- Joins the doors of a furnace power cabinet to their hinge pins. All sizes run from the upright pin's axis.
- Door: folded from 2 mm steel sheet, and powder coated after this part is welded on. The outside of its edge flange is 16 mm left of the axis, its front 6 mm ahead of it.
- Pin: 8 mm, dropped in from above. The knurl at its lower end measures 8.2 mm over the crests and has to pass right through.
- Below is a brass washer of 14 mm with an 8.3 mm bore. The underside of the pin's head is 50.5 mm above it.
- The cabinet's skin is 19 mm behind the axis.
- The heaviest door is about 65 kg. It has four of these parts, but one may carry all the weight. It opens 110 degrees.
- Foundry air with dust, and hosing down.
- 12 in a cabinet, 60 cabinets a year: 720.

The part has to reach 16 mm from the pin to the door's edge and carry weight on its lower face. I make it one solid block, milled from flat bar, in S235 because it is welded to the door's steel flange.

It is 14 mm thick, with a nose of 7 mm radius round the pin, so its lower face covers the washer. That ring is π/4 × (14² − 8.3²) = 100 mm², and 65 kg puts 640 / 100 = 6.4 MPa on it. At the weld the same weight bends the block by 640 × 16 / (14 × 50² / 6) = 1.8 MPa, which is very little.

The bore is 8.3 mm: the knurl's 8.2 mm crests pass, and the part turns freely on the 8 mm pin. The bore has to be plugged while the door is coated, because a film of only 0.06 mm would narrow it to 8.18 mm and stop the knurl. Left bare, it is greased before the pin goes in. The height of 50 mm leaves 0.5 mm under the pin's head. Nothing else stops the pin, and driven too far it would clamp the door, so it has to be driven down onto a slotted 0.5 mm shim, which is then pulled out. The nose stays 12 mm clear of the skin.

The model, in FreeCAD:

```python
"""Door knuckle."""

import FreeCAD as App
import Part
from FreeCAD import Vector

HINGE_OUT = 16
LEAF_H = 50
KNUCKLE_R = 7
HINGE_BORE = 8.3

low = Vector(0, -KNUCKLE_R, 0)
high = Vector(0, KNUCKLE_R, 0)
nose = Part.Arc(low, Vector(KNUCKLE_R, 0, 0), high).toShape()
leaf = Part.makePolygon([
    high,
    Vector(-HINGE_OUT, KNUCKLE_R, 0),
    Vector(-HINGE_OUT, -KNUCKLE_R, 0),
    low,
])
profile = Part.Face(Part.Wire([nose] + leaf.Edges))

piece = profile.extrude(Vector(0, 0, LEAF_H))
piece = piece.cut(Part.makeCylinder(HINGE_BORE / 2, LEAF_H))

result = piece
Part.show(result)
```
